A moulded handle is screwed to the side of a thin stainless can. This part sits between them and carries the handle's load into the wall.

Datum: the screw's axis where it meets the can's outside.
1. The can: 57.5 mm outside radius, 1 mm wall, axis upright. The part is fixed to it for good, and nothing may pierce the wall.
2. The handle seats on a plane 7 mm out. Its pocket there is 22.4 mm wide and reaches 8.7 mm above the screw. At the wall it has widened to 29 mm and 12 mm. It is open below.
3. The screw is M5 and reaches 6 mm in from the seat.
4. Fingers pull the handle up with 4.3 Nm at the wall.
5. The handle must not turn round its screw.
6. Wet, washed daily; 3,000 a year.

A 1 mm wall can't hold a thread or take a point load, so the part is a saddle. It covers 27 mm round the can and 22 mm up it. Over that height, 4.3 Nm becomes a push and pull of about 195 N, carried by a weld all round.

I have it investment cast in 304, which welds to the can like to like. Casting gives the hollow of 57.5 mm radius and the tapered sides without milling. The first 2 mm above the wall is a straight rim to weld against. From there the sides taper to a face 22 × 17 mm, which leaves the handle's pocket 0.2 mm of play on each side there, and 0.1 mm where the taper meets the rim. Flat sides in that pocket stop the handle from turning.

The M5 hole is drilled and tapped right through the 7 mm. The screw uses 6 mm of it, so its end stays 1 mm off the wall.

The model, in CadQuery:

```python
"""Handle mount, lying on its back: the origin is the datum, z runs out along the screw and x along the can's upright axis."""

import cadquery as cq

CAN_D = 115
CAN_R = CAN_D / 2
MOUNT_W, MOUNT_H, MOUNT_L, MOUNT_RIM, MOUNT_TAPER, MOUNT_CORNER = 27, 22, 7, 2, 2.5, 4  # a saddle that spreads the handle's load over the wall
MOUNT_THREAD = 5
tapped = True

rim = cq.Sketch().rect(MOUNT_H, MOUNT_W).vertices().fillet(MOUNT_CORNER).reset()
top = (
    cq.Sketch()
    .rect(MOUNT_H - 2 * MOUNT_TAPER, MOUNT_W - 2 * MOUNT_TAPER)
    .vertices()
    .fillet(MOUNT_CORNER - MOUNT_TAPER)
    .reset()
)

base = cq.Workplane("XY", origin=(0, 0, MOUNT_RIM)).placeSketch(rim).extrude(-MOUNT_L)
can = cq.Workplane("YZ").center(0, -CAN_R).circle(CAN_R).extrude(MOUNT_H, both=True)

mount = (
    cq.Workplane("XY", origin=(0, 0, MOUNT_RIM))
    .placeSketch(rim, top.moved(cq.Location((0, 0, MOUNT_L - MOUNT_RIM))))
    .loft()
    .union(base)
    .cut(can)
)
if tapped:
    mount = mount.cut(
        cq.Workplane("XY").circle(MOUNT_THREAD / 2).extrude(2 * MOUNT_L, both=True)
    )

result = mount
```
